On top of a ring magnet in our balance sits a part that turns the flux outward through a moving coil. Please design it; 3,000 are needed each year.

Origin: centre of the magnet's top face, z up, in mm. The magnet is 28 across. The coil spans z -2 to 6 with a mean diameter of 35.2, on a former whose bore is 32 and whose closed top begins at z 6. Former and coil move 0.23 up and down, and must never touch. Outside them stands a steel pot with a 38 bore.

The mean field at the coil should be 0.33 T, and the force must not change as the coil moves. At assembly a 3 mm pin comes down through the former on the axis, and this part must centre it to the magnet. The air inside is dry, at 15 to 40 °C.

This part carries flux and centres the coil, so it is steel turned to close diameters. Free-cutting bar suits that, and zinc plating keeps it from rusting.

At 31 mm across it leaves 0.5 mm to the former all round. A larger disc would shorten the air gap but eat into that clearance. Its rim is 5 mm high, from z -1 to 4. The coil overlaps it by 1 mm below and 2 mm above, more than the 0.23 mm it moves, so the rim stays inside the winding and the force stays nearly steady.

A recess 1 mm deep and 28.1 mm across locates it on the magnet. The remaining 4 mm carries 0.33 T x pi x 35.2 x 8 mm = 0.29 mWb through pi x 28 x 4 = 352 mm² at the magnet's rim: 0.83 T, well below saturation.

Rim, recess and the 3 mm pin hole are cut in one set-up, so that all three share an axis.

CAD program (build123d, mm):

```python
"""Pole plate. Here z = 0 is its underside, 1 mm below the magnet's top face. Its recess centres it on the magnet. A pin through the former into its hole centres the coil at assembly."""

from build123d import *

MAGNET_D = 28
MAGNET_SEAT = 1
POLE_D = 31
POLE_H = 5
PIN_D = 3


def outline(corners):
    """A face from corners (x, y) or (x, y, radius)."""
    with BuildSketch(mode=Mode.PRIVATE) as sketch:
        with BuildLine():
            Polyline([c[:2] for c in corners], close=True)
        make_face()
        for c in corners:
            if len(c) > 2 and c[2]:
                fillet(sketch.vertices().sort_by_distance((c[0], c[1], 0))[0], c[2])
    face = sketch.face()
    return face if face.normal_at().Z > 0 else -face


def turned(corners):
    """A solid of revolution about z from corners (r, z)."""
    with BuildPart(mode=Mode.PRIVATE) as piece:
        with BuildSketch(Plane.XZ):
            add(outline(corners))
        revolve(axis=Axis.Z)
    return piece.part


SEAT_R = MAGNET_D / 2 + 0.05

r, pin = POLE_D / 2, PIN_D / 2

result = turned([(pin, MAGNET_SEAT), (SEAT_R, MAGNET_SEAT), (SEAT_R, 0), (r, 0), (r, POLE_H - 0.4), (r - 0.4, POLE_H), (pin, POLE_H)])
```
